Water also enters a subsea pump through its side, between six radial plates. Each gap needs a guard.

- The plates are 12 mm thick, stand every 60 degrees round the pump's axis and reach out to 560 mm radius.
- Below is a flat flange, and 294 mm above it the flat underside of a ring. The flange spans from 478 to 625 mm radius, and the ring from 480 to 575 mm.
- Stones over 50 mm and weed must stay out, and at least half the area must be open.
- If the guard clogs, 34 kPa presses it inward.
- It is in seawater with sand, and isn't opened for service.
- 24 are needed a year.

I make the guard a curved panel, so that pressure from outside puts it in compression as an arch. It is 5 mm S355 at 520 mm inner radius and fills the 294 mm height. Its arc is 58.6 degrees, which leaves 0.2 mm beside each plate for fitting. It is welded to the flange and the ring; under load its ends close on the plates and bear there.

The openings are 44 mm squares at 54 mm pitch, nine across and five high. They take up 55% of the panel. When it is clogged, the 10 mm bars between them carry about 0.034 x 522 / 5 x 54 / 10 = 19 MPa round the arc.

Woven mesh would need a frame to weld to. Here the solid border, 17 mm at top and bottom and about 29 mm at the ends, is that frame. The openings are cut while the sheet is flat, and then it is rolled.

The part in CadQuery (millimetres):

```python
"""Mesh panel."""

import math
import cadquery as cq

THIN_T = 12
DRUM_H = 450
RING_T = 16
MESH_R, MESH_T, MESH_HOLE, MESH_PITCH, MESH_COLUMNS, MESH_ROWS = 520, 5, 44, 54, 9, 5
RIBS = 6
SEAT_Z = -760

MESH_H = -DRUM_H - RING_T - SEAT_Z
MESH_ARC = 360 / RIBS - 2 * math.degrees(math.asin((THIN_T / 2 + 0.2) / MESH_R))

panel = (
    cq.Workplane("XZ")
    .moveTo(MESH_R, 0)
    .rect(MESH_T, MESH_H, centered=False)
    .revolve(MESH_ARC, (0, 0, 0), (0, 1, 0))
)

step = math.degrees(MESH_PITCH / (MESH_R + MESH_T / 2))
start = MESH_ARC / 2 - step * (MESH_COLUMNS - 1) / 2
for k in range(MESH_ROWS):
    z = MESH_H / 2 + MESH_PITCH * (k - (MESH_ROWS - 1) / 2)
    row = (
        cq.Workplane("XY", origin=(0, 0, z))
        .polarArray(MESH_R, start, step, MESH_COLUMNS, fill=False)
        .box(4 * MESH_T, MESH_HOLE, MESH_HOLE)
    )
    panel = panel.cut(row)

result = panel
```
